Please design the gear that steers our drive wheel: it sits on a gearhead's shaft and walks round a fixed ring. Volume is 300 a year.

Heights start at the shaft's shoulder. The shaft is 16 mm, 25 long, with a 5 mm key that needs 2.3 mm of depth in the hub, and an M5 thread in its end. The ring has 108 teeth of module 2, 20 degrees, from height 10 to 30; its axis is 135 mm away. The gearhead comes up through a 40 mm hole in a plate whose top is at height 7. The vehicle's underside is at 35, and an end washer and screw need 6 mm above the gear.

Torque is 40 N m steady and 67.5 peak, in both directions, with grease and some dust.

A centre distance of 135 mm and 108 teeth of module 2 leave 27 teeth for this gear: 2 × (108 + 27)/2 = 135. It is 58 mm over the tips, too wide for the 40 mm hole, so the teeth start at height 8.5, clear of the plate by 1.5 mm. A 34 mm hub reaches down through the hole to the shoulder.

The teeth are 17 mm wide and overlap the ring's by 15.5 mm. At peak torque the tooth force is 67.5/0.027 = 2.5 kN, about 230 MPa in bending with a form factor of 0.35. That suits 42CrMo4 with induction-hardened teeth.

It is turned, hobbed and broached for the key, and the bore is ground after hardening. The gear is 25.5 mm long, 0.5 more than the shaft, so an end washer clamps the gear and not the shaft.

The part in build123d (millimetres):

```python
"""Steering pinion."""

import math
from build123d import *

LEAD = 0.5  # lead-in chamfer
KEY, KEY_IN_HUB = 5, 2.3  # DIN 6885 key for shafts of 12 to 17
STEER_MODULE = 2
PINION_TEETH = 27
STEER_BACKLASH = 0.1
PINION_Z, PINION_FACE, PINION_HUB_D, PINION_HUB_Z = 252.5, 17, 34, 244
GEARHEAD_SHAFT = 16
BACKLASH = 0.08


def polar(radius, angle):
    return radius * math.cos(math.radians(angle)), radius * math.sin(math.radians(angle))


def section(*corners):
    """Half section of a round piece. A corner is (diameter, z), with a chamfer as third size, or a fillet if that is negative."""
    with BuildSketch() as half:
        with BuildLine():
            Polyline(*[(c[0] / 2, c[1]) for c in corners], close=True)
        make_face()
        for d, z, edge in (c for c in corners if len(c) == 3):
            corner = half.vertices().sort_by_distance((d / 2, z, 0))[0]
            chamfer(corner, edge) if edge > 0 else fillet(corner, -edge)
    return half.sketch.moved(Plane.XZ.location)


def flank(module, teeth, shift, backlash, root, tip, steps=2):
    """Radius and half angle of a 20 degree involute tooth, from its root to its tip."""
    pressure = math.radians(20)
    base = module * teeth / 2 * math.cos(pressure)
    half = (math.pi / 2 + 2 * shift * math.tan(pressure) - backlash / module) / teeth + math.tan(pressure) - pressure
    start = max(root, base)
    radii = [start + (tip - start) * (k / steps) ** 1.3 for k in range(steps + 1)]
    curve = [(r, math.degrees(half - math.tan(a) + a)) for r in radii for a in [math.acos(min(base / r, 1))]]
    return ([(root, curve[0][1])] if root < base - 0.01 else []) + curve


def toothed(module, teeth, shift=0, backlash=BACKLASH, addendum=1, dedendum=1.25):
    """Outline of a spur gear with a tooth on +X."""
    root, tip = module * (teeth / 2 + shift - dedendum), module * (teeth / 2 + shift + addendum)
    side, edges = flank(module, teeth, shift, backlash, root, tip), []
    for k in range(teeth):
        at = 360 * k / teeth
        rising, falling = ([Vector(polar(r, at + way * a)) for r, a in side] for way in (-1, 1))
        for points in (rising, falling):
            edges.append(Edge.make_three_point_arc(*points[-3:]))
            if len(points) > 3:
                edges.append(Edge.make_line(*points[:2]))
        edges.append(Edge.make_three_point_arc(rising[-1], polar(tip, at), falling[-1]))
        edges.append(Edge.make_three_point_arc(falling[0], polar(root, at + 180 / teeth), polar(root, at + 360 / teeth - side[0][1])))
    return Face(Wire(edges))


PINION_HUB_L = PINION_Z - PINION_HUB_Z
PINION_L = PINION_HUB_L + PINION_FACE

bore = GEARHEAD_SHAFT
with BuildPart() as pinion:
    extrude(toothed(STEER_MODULE, PINION_TEETH, 0, STEER_BACKLASH).moved(Pos(0, 0, PINION_HUB_L)), PINION_FACE, dir=(0, 0, 1))
    revolve(section((0, 0), (PINION_HUB_D, 0, LEAD), (PINION_HUB_D, PINION_HUB_L), (0, PINION_HUB_L)), Axis.Z)
    revolve(section((0, 0), (bore + 2 * LEAD, 0), (bore, LEAD), (bore, PINION_L), (0, PINION_L)), Axis.Z, mode=Mode.SUBTRACT)
    Box(bore / 2 + KEY_IN_HUB, KEY, PINION_L, align=(Align.MIN, Align.CENTER, Align.MIN), mode=Mode.SUBTRACT)

result = pinion.part
```
